In each phase of an energy meter, current enters one terminal, passes once through a ring transformer and leaves by a second terminal. This part is the conductor between them. It carries 6 A continuously and must survive 120 A for 0.5 s. The whole meter may use only 2 W.

Datum: the midpoint between the two terminals' rear faces. Their solder sockets are 10 mm to either side, 2.1 mm in diameter and 4.5 mm deep, and open toward the transformer. The transformer's centre is 38.5 mm away, in the same plane as the sockets, with its axis parallel to the line between them. Its plastic-lined hole is 13 mm long and narrows from 6 to about 5.5 mm. The transformer is already potted when the conductor goes in, so the conductor has to be threaded through.

With three per meter, plan for 150,000 a year.

A single piece of wire avoids any joint inside the transformer. It is 2 mm copper, bent to a hairpin on a wire bender and tin plated for soldering.

At 6 A the density is 6 / 3.14 = 1.9 A/mm². The 99 mm of wire has about 0.55 milliohm, so it loses 6² x 0.00055 = 0.02 W. The fault gives 120 / 3.14 = 38 A/mm², which warms the copper by only about 4 K in 0.5 s.

The bend is a plain half circle of 10 mm radius, which sets the legs at the sockets' 20 mm spacing without further bends. Within the 13 mm long hole the curved wire takes up 4.8 mm of height, and the narrow end is about 5.5 mm. One leg can therefore be pushed in and the hairpin turned through.

The straight legs are 33.9 mm long. Their ends enter the sockets by 4 mm and stop 0.5 mm short of the bottom, with 0.05 mm all round for solder.

The model, in FreeCAD:

```python
"""CT primary.

The origin is the centre of the bend, 29.9 mm from the brief's datum toward the transformer, which is +y.
TERMINAL_Y, TAIL_Y, CT_Y and PRIMARY_Y are heights above the meter's foot.
"""

import FreeCAD as App
import Part
from FreeCAD import Vector

POLE_PITCH = 10
TERMINAL_L = 29
TERMINAL_Y = 12
TAIL_L = 4.5
TAIL_Y = TERMINAL_Y + TERMINAL_L
CT_Y = 79.5
PRIMARY_D, PRIMARY_Y = 2, CT_Y - 8.6  # copper hairpin, and the centre of its bend

end = TAIL_Y - TAIL_L + 0.5 - PRIMARY_Y
legs = [
    Part.makeCylinder(PRIMARY_D / 2, -end, Vector(x, end, 0), Vector(0, 1, 0))
    for x in (POLE_PITCH, -POLE_PITCH)
]
section = Part.makeCircle(PRIMARY_D / 2, Vector(POLE_PITCH, 0, 0), Vector(0, 1, 0))
bend = Part.Face(Part.Wire(section)).revolve(Vector(0, 0, 0), Vector(0, 0, 1), 180)
hairpin = bend.multiFuse(legs).removeSplitter()

result = hairpin
Part.show(result)
```
